The pull of a robot's spring cylinder reaches the swinging arm through one pin. The arm has a fork: from its middle plane the cheeks run from 25 to 58 mm on each side, bored 35 mm, with a flat 56 mm in diameter machined round each bore outside. Between them sits the cylinder's eye, whose roller bearing has a 35 mm bore and is 28 mm wide. The pull reaches 35.5 kN as the arm leans from 65° back to 85° forward, many times an hour. Fitters have to draw the pin when they change the cylinder, yet it must not creep out in use. It gets wet under the hose. 1,000 are needed a year.

Since the eye has its own bearing, the pin need not turn, and a plain turned pin of 42CrMo4 does the job. Half the pull acts at each cheek's middle, 41.5 mm out, and the bearing spreads it over 28 mm: 17.75 kN × 34.5 mm = 612 N m, or 145 MPa in 35 mm.

The shank is 34.98 mm, so it slides in and out by hand when no load is on it. A head 52 mm across and 6 mm thick rests on one machined flat. The other end has an M16 thread, 30 mm deep, for a screw with a large washer.

The shank is 115.5 mm long and the fork 116 mm, so the washer lands on the cheek and not on the pin. To take the pin out, first relieve it of the springs, which pull with 15 kN even with the arm upright, then remove the screw and push. Oil keeps rust off it only in store: the hose washes it away, and rust in 0.02 mm of play would seize the pin. So shank, head and bores are coated with water-resistant grease when it goes in.

CAD program (CadQuery, mm):

```python
"""Eye pin. z = 0 is the underside of its head, on the fork's flat; the fork's middle plane is at z = -58."""

import cadquery as cq

LEAD = 0.5  # lead-in chamfer of bores, spigots and shaft ends
SPOT_FACE = 2
LUG_GAP = 50
LUG_T = 35
EYE_PIN_D = 35
LUG_SPAN = LUG_GAP + 2 * (LUG_T - SPOT_FACE)
EYE_PIN_LENGTH = LUG_SPAN - 0.5
HEAD_D, HEAD_T = 52, 6
THREAD_D, PITCH, THREAD_DEPTH = 16, 2, 30  # end screw

shank = (
    cq.Workplane("XY")
    .circle((EYE_PIN_D - 0.02) / 2)
    .extrude(-EYE_PIN_LENGTH)
    .faces("<Z")
    .edges()
    .chamfer(LEAD)
)
head = cq.Workplane("XY").circle(HEAD_D / 2).extrude(HEAD_T).edges("%CIRCLE").chamfer(LEAD)

# The tapped hole, with its tap drill running on two pitches to a conical tip
drill_r = (THREAD_D - PITCH) / 2
drill_depth = THREAD_DEPTH + 2 * PITCH
end_screw = (
    cq.Workplane("XZ", origin=(0, 0, -EYE_PIN_LENGTH))
    .polyline([
        (0, 0),
        (THREAD_D / 2, 0),
        (THREAD_D / 2, THREAD_DEPTH),
        (drill_r, THREAD_DEPTH),
        (drill_r, drill_depth),
        (0, drill_depth + 0.6 * drill_r),
    ])
    .close()
    .revolve(360, (0, 0), (0, 1))
)

result = shank.union(head).cut(end_screw)
```
